The robot's chassis has two upright sockets, one in front and one behind, and we want one part that closes both from above. Each socket is 6.5 mm across, widening to 6.7 at its mouth. Beside it, level with the mouth, end two posts bored 1.8 mm, each 6.5 mm from the socket's centre.

In front, a 6 mm steel ball rolls on the floor. Its top is 6.0 mm below the mouth, and the part must bear on it and let it roll. A child leaning on the nose pushes the ball up with as much as 40 N.

Behind, a sprung glide slides up and down. It has to stop when its 6.2 mm flange is 6.6 mm below the mouth. Its coil spring, 2.8 mm outside, comes up through the flange and needs a centred seat; it pushes with about half a newton. Count on 40,000 a year, two for each robot.

One shape does both jobs if its end is a shallow cup with a rim. The cup, of 3.2 mm radius, has its top 6.0 mm below the mouth, where it bears on the ball. The rim reaches 0.6 mm further, to 6.6 mm, where it stops the glide. The spring centres itself in the same cup, which is 3.7 mm wide at the rim.

I mould it in acetal, on which a steel ball rolls without grease.

The post is 6.1 mm thick at its tip and tapers, so it enters the socket freely. A core 3.2 mm across hollows it from above, which avoids a thick lump and leaves 1.4 mm over the cup.

The plate is 19.6 x 6.6 x 2.4 mm, with two 2.7 mm holes for thread-forming screws. Under 40 N each screw takes 20 N; beside the post that gives 20 x 3.4 / 6.3 = 11 MPa, which acetal carries easily.

The part in CadQuery (millimetres):

```python
"""Ball cap."""

import math
import cadquery as cq

DRAFT = 0.6
LEAD_IN = 0.3
CLEAR_D = 2.7
BALL_D = 6
CAP_SEAT = 9
CAP_RIM = 0.6
CAP_SCREW_Y = 6.5
CAP_THICK = 2.4


def tan(degrees):
    return math.tan(math.radians(degrees))


def post(d, root, tip, draft=DRAFT):
    """A round boss or core pin from the level root to the level tip, d across at the tip, with draft."""
    long = abs(tip - root)
    solid = cq.Solid.makeCone(
        d / 2 + long * tan(draft), d / 2, long, cq.Vector(0, 0, root), cq.Vector(0, 0, tip - root)
    )
    return cq.Workplane(obj=solid)


def make_ball_cap():
    """In front its cup bears on the ball; behind, it seats the glide's spring and its rim stops the glide."""
    reach = CAP_SEAT - BALL_D / 2
    plate = (
        cq.Workplane("XY")
        .slot2D(2 * CAP_SCREW_Y + BALL_D + 0.6, BALL_D + 0.6, 90)
        .pushPoints([(0, -CAP_SCREW_Y), (0, CAP_SCREW_Y)])
        .circle(CLEAR_D / 2)
        .extrude(CAP_THICK)
    )
    pilot = post(BALL_D + 0.1, 0, -reach - CAP_RIM).faces("<Z").edges().chamfer(LEAD_IN)
    cup = cq.Workplane("XY", origin=(0, 0, -reach - BALL_D / 2 - 0.2)).sphere(BALL_D / 2 + 0.2)
    return plate.union(pilot).cut(post(3.2, CAP_THICK, -reach + 1.4)).cut(cup)


result = make_ball_cap()
```
